The hand of a bottle-picking robot joins a turning spindle to the stem of a suction cup. All distances run from the wrist pivot along the tool.

- Spindle: a 26 mm shoulder ends at 49.5 mm, then a 22.8 mm nose runs to 72 mm. It has four M3 threads at 56 mm, at 30°, 150°, 210° and 330°.
- Round the spindle stands a fixed neck, 30 mm across, which reaches 47.5 mm with its bearing flange. The wrist's body ends at 34.6 mm.
- Stem: 17 mm across, from 128 mm outward, with a 3 mm hole, 4.6 mm deep, in its side at 138 mm and 210° for a locking screw.
- A hose fitting, 10 mm across, reaches 17 mm back from the stem's rear end. Its hose comes through the spindle.
- Loads: 0.5 kg at the cup's lip, 250 mm out, and 5 Nm of twist.
- It should be light, since the whole arm carries it. Quantity: 50 a year.

Weight at the end of an arm costs torque at the joints before it, so the body is hollow between its ends. I sinter it in PA12, since a closed form like this cannot be turned in one piece. Round the main hollow, from 77 to 125 mm, the wall is 3 mm. The ends are solid: 14.5 mm thick round the spindle's nose, and up to 16 mm round the stem ahead of the pockets. They hold over half of the body's 140 cm³, so weight can still be saved there. Two more pockets must go in round the nose, at 90° and 270°, between the screws: each 80° wide, from 14.5 to 23 mm radius, and from the main hollow back to 53 mm. They take out 10 cm³, about 10 g, and leave walls of at least 3 mm, as round the main hollow.

It is 52 mm across, starts at 38 mm, clear of the wrist's body, and tapers to 32 mm near its end at 176 mm. A 23 mm bore fits the spindle's nose, and a step inside rests on the spindle's shoulder. A wider mouth of 32.2 mm clears the fixed neck.

Four M3 screws carry the twist: 5 Nm at 11.4 mm radius is 110 N each. The stem sits 48 mm deep, and the tip of a tapping screw locks it in its side hole.

Three pockets surround the stem's socket. The ribs left between them carry the load, and one holds the locking screw. The pockets open into the main hollow, so powder can leave through the spindle's bore.

The model, in CadQuery:

```python
"""Tool body."""

import math
import cadquery as cq

FORE_D = 26
FORE_WALL = 1.5
FORE_FROM = 49.5
FORE_SCREW = 56
SPINDLE_TO = 72
TOOL_FROM, TOOL_R, TOOL_TAPER, TOOL_TO, TOOL_TIP_R = 38, 26, 138, 176, 16
STEM_D = 17
STEM_FROM = 128
STEM_SCREW = 138
STEM_SCREW_ANGLE = 210
TOOL_SCREW_ANGLES = (150, 210, 330, 30)
CLEAR = {2.9: 3.2, 3: 3.4, 3.5: 3.9, 4: 4.5, 5: 5.5, 6: 6.6}
PILOT = {2.9: 2.3, 3.5: 2.8}


def sin(angle):
    return math.sin(math.radians(angle))


def cos(angle):
    return math.cos(math.radians(angle))


def radial(angle, r, z):
    """A place on a cylinder about z, pointing outward."""
    return cq.Plane(
        origin=(r * cos(angle), r * sin(angle), z),
        xDir=(-sin(angle), cos(angle), 0),
        normal=(cos(angle), sin(angle), 0),
    )


def rod(d, start, end, place):
    """A cylinder from start to end along the z of the place."""
    return cq.Workplane(place).workplane(offset=start).circle(d / 2).extrude(end - start)


def turn(corners, angle=360):
    """Revolves corners (r, z) about z."""
    return cq.Workplane("XZ").polyline(corners).close().revolve(angle, (0, 0, 0), (0, 1, 0))


def sector(angle, z, r0, r1, half, height):
    """Part of a ring, half degrees to each side of the angle."""
    ring = turn([(r0, z), (r1, z), (r1, z + height), (r0, z + height)], 2 * half)
    return ring.rotate((0, 0, 0), (0, 0, 1), angle - half)


SPIGOT_R = FORE_D / 2 - FORE_WALL - 0.1
TOOL_SCREWS = [radial(a, 23, FORE_SCREW) for a in TOOL_SCREW_ANGLES]
STEM_SCREW_AT = radial(STEM_SCREW_ANGLE, 23.5, STEM_SCREW)

hollow = turn([
    (0, SPINDLE_TO + 1),
    (SPIGOT_R + 0.1, SPINDLE_TO + 1),
    (TOOL_R - 3, SPINDLE_TO + 5),
    (TOOL_R - 3, STEM_FROM - 3),
    (7, STEM_FROM - 3),
    (7, STEM_FROM),
    (0, STEM_FROM),
])
for a in (STEM_SCREW_ANGLE + 60, STEM_SCREW_ANGLE + 180, STEM_SCREW_ANGLE + 300):
    hollow = hollow.union(sector(a, STEM_FROM - 3, 11.5, 21, 42, 28))

fore_socket = turn([
    (0, TOOL_FROM),
    (16.6, TOOL_FROM),
    (16.1, TOOL_FROM + 0.5),
    (16.1, FORE_FROM),
    (SPIGOT_R + 0.7, FORE_FROM),
    (SPIGOT_R + 0.1, FORE_FROM + 0.6),
    (SPIGOT_R + 0.1, SPINDLE_TO + 1),
    (0, SPINDLE_TO + 1),
])

body = (
    cq.Workplane("XZ")
    .moveTo(0, TOOL_FROM)
    .lineTo(TOOL_R - 3, TOOL_FROM)
    .tangentArcPoint((TOOL_R, TOOL_FROM + 3), relative=False)
    .lineTo(TOOL_R, TOOL_TAPER)
    .tangentArcPoint((TOOL_TIP_R, TOOL_TO - 1.5), relative=False)
    .lineTo(TOOL_TIP_R - 2, TOOL_TO)
    .lineTo(0, TOOL_TO)
    .close()
    .revolve(360, (0, 0, 0), (0, 1, 0))
    .cut(hollow)
    .cut(fore_socket)
    .faces(">Z")
    .workplane(origin=(0, 0, TOOL_TO))
    .cskHole(STEM_D + 0.2, STEM_D + 1.4, 90, depth=TOOL_TO - STEM_FROM)
)
for place in TOOL_SCREWS:
    body = body.cut(rod(CLEAR[3], -16, 0, place))
body = body.cut(rod(PILOT[2.9], -16, 0, STEM_SCREW_AT))  # this screw's tip pins the stem
for place in [*TOOL_SCREWS, STEM_SCREW_AT]:
    body = body.cut(rod(6.4, 0, 5, place))

result = body
```
